A servo motor drives a ball screw through a toothed belt. It needs a mount on four spacers that also lets the belt be fitted and tightened. Datum: the motor's axis, at the free ends of the spacers; the screw lies 141.4 mm to one side.

- Spacers: 14 mm in diameter, with M6 screws through them, 36 mm to each side (along the belt) and 46 mm above and below.
- Motor, behind the mount: 60 mm square flange, 50 mm pilot, four 5.5 mm holes on a 70 mm circle, shaft 14 mm in diameter and 30 mm long, 1.9 kg.
- Pulley: 40 mm over its rims, from 4 to 23 mm in front of the datum.
- Centre distance adjustable by at least 2 mm each way.
- Belt pull: up to 300 N.
- Dry, indoors. 150 units yearly.

Thickness is the first decision. Every millimetre of plate takes a millimetre of shaft away from the pulley. At 8 mm the shaft still reaches 22 mm forward, nearly through the pulley, and the plate gives the motor's M5 screws 8 mm of thread, 1.6 times their diameter. No nuts are needed in the narrow space in front.

The plate is 6061, 104 × 116 mm, with 8 mm corners. It is flat, so laser cutting makes the whole outline and only four threads follow.

The spacer holes are slots, 12 mm long and 6.6 mm wide, lying along the belt. They let the motor move 3 mm each way: towards the screw to slacken the belt, away from it to tighten. That is too little to lay the belt on. To pass the pulley's rims it must rise about 5 mm round nearly half a turn, which takes 14 mm of belt, or 7 mm of centre distance. So the motor's four screws come out first and the motor is drawn back 3.5 mm. Its pilot, 3 mm high, is then out of the centre hole, and the shaft has room to move 18 mm towards the screw.

Under each M6 head goes a hardened steel washer, 18 mm across and 1.6 mm thick. Without it the slots would leave the heads, 10 mm across, only 18 mm² each to bear on. At a usual 9 kN that is 500 N/mm², about twice what the aluminium bears, and the heads would sink in and lose their grip. The washer's thickness spreads the load to a circle of 13.2 mm, which has 67 mm² round the slot, so the pressure falls to 134 N/mm². The washers clear the motor's flange by 7 mm, and M6 × 70 screws through 52 mm spacers still reach 8.4 mm into their threads. The centre hole is 50.3 mm, an easy fit on the motor's pilot, and the pulley passes through it. The motor can therefore be taken off with its pulley on.

The model, in CadQuery:

```python
"""Pusher motor plate."""

import cadquery as cq

CLEAR = {6: 6.6}
WELD_LAND = 8
SMALL_SERVO = dict(pilot=50, circle=70, m=5)
PUSH_MOTOR = dict(t=8, w=104, h=116, posts=(36, 46), slot=12)

m = PUSH_MOTOR
x, y = m["posts"]

plate = (
    cq.Workplane("XY")
    .rect(m["w"], m["h"])
    .extrude(m["t"])
    .edges("|Z")
    .fillet(WELD_LAND)
)

plate = (
    plate.faces(">Z")
    .workplane(origin=(0, 0, m["t"]))
    .hole(SMALL_SERVO["pilot"] + 0.3)
    .polarArray(SMALL_SERVO["circle"] / 2, 45, 360, 4)
    .hole(SMALL_SERVO["m"])
)

# slots tighten the belt; a hardened washer 18 x 1.6 lies under each screw head
slots = (
    cq.Workplane("XY")
    .rarray(2 * x, 2 * y, 2, 2)
    .slot2D(m["slot"], CLEAR[6])
    .extrude(m["t"])
)

result = plate.cut(slots)
```
